- A pivot in a gauge movement: it fixes a link to the tail of a toothed sector and lets it turn.
- Datum: the face of the sector's tail that the link runs beside.
- Sector tail: brass, 1.2 mm thick, with a 1.6 mm hole in an eye of 2.7 mm radius.
- Link: 0.8 mm thick, with a reamed 3.0 mm hole. It turns about 22° at each pressure cycle, a million times, and must never be pinched.
- Play across the pivot shows in the reading: 0.05 mm at most.
- Pull about 0.25 N; glycerin around it.
- Never taken apart.
- 60,000 a year.

Play across the pivot matters most, so I turn this piece from nickel silver bar, which holds the bearing diameter closely and runs well against a brass link. The shoulder is 2.97 mm in the 3.0 mm eye, which leaves 0.03 mm.

It is also 1.2 mm long for a 0.8 mm link. The shoulder seats on the sector's face, 0.7 mm wide all round, so staking the tenon can't close the 0.4 mm of end play. A 4.2 x 0.7 mm head overlaps the eye by 0.6 mm on each side.

The 1.6 mm tenon passes through the tail and is spread to 2.5 mm behind it. Both ends have 0.2 mm chamfers.

CAD program (CadQuery, mm):

```python
"""Link rivet."""

import cadquery as cq

END_PLAY = 0.2
SECTOR_T = 1.2
LINK_T = 0.8
EYE_HOLE = 3
LINK_PLAY = 0.03
RIVET_HEAD = (4.2, 0.7)
RIVET_TENON = 1.6
EDGE = 0.2
STAKE_H = 0.6
LINK_SHOULDER = (EYE_HOLE - LINK_PLAY, LINK_T + 2 * END_PLAY)


def stepped(*steps, start=0):
    """A round body along z, from (diameter, length) steps."""
    body = cq.Workplane("XY")
    for d, length in steps:
        body = body.union(
            cq.Workplane("XY", origin=(0, 0, start)).circle(d / 2).extrude(length)
        )
        start += length
    return body


def tenon(hole, grip, staked, bore=0):
    """Steps of a tenon, from its end to its shoulder: staked over a sheet, or still straight."""
    steps, loose = [(hole + 0.9, STAKE_H), (hole, grip)], hole - 0.1
    metal = sum((d**2 - bore**2) * length for d, length in steps)
    return steps if staked else [(loose, metal / (loose**2 - bore**2))]


def on_tenon(tail, *steps):
    """A round body that stands on z = 0, with its tenon below."""
    return stepped(*tail, *steps, start=-sum(length for _, length in tail))


staked = True

rivet = (
    on_tenon(tenon(RIVET_TENON, SECTOR_T, staked), LINK_SHOULDER, RIVET_HEAD)
    .faces("<Z or >Z")
    .edges()
    .chamfer(EDGE)
)

result = rivet
```
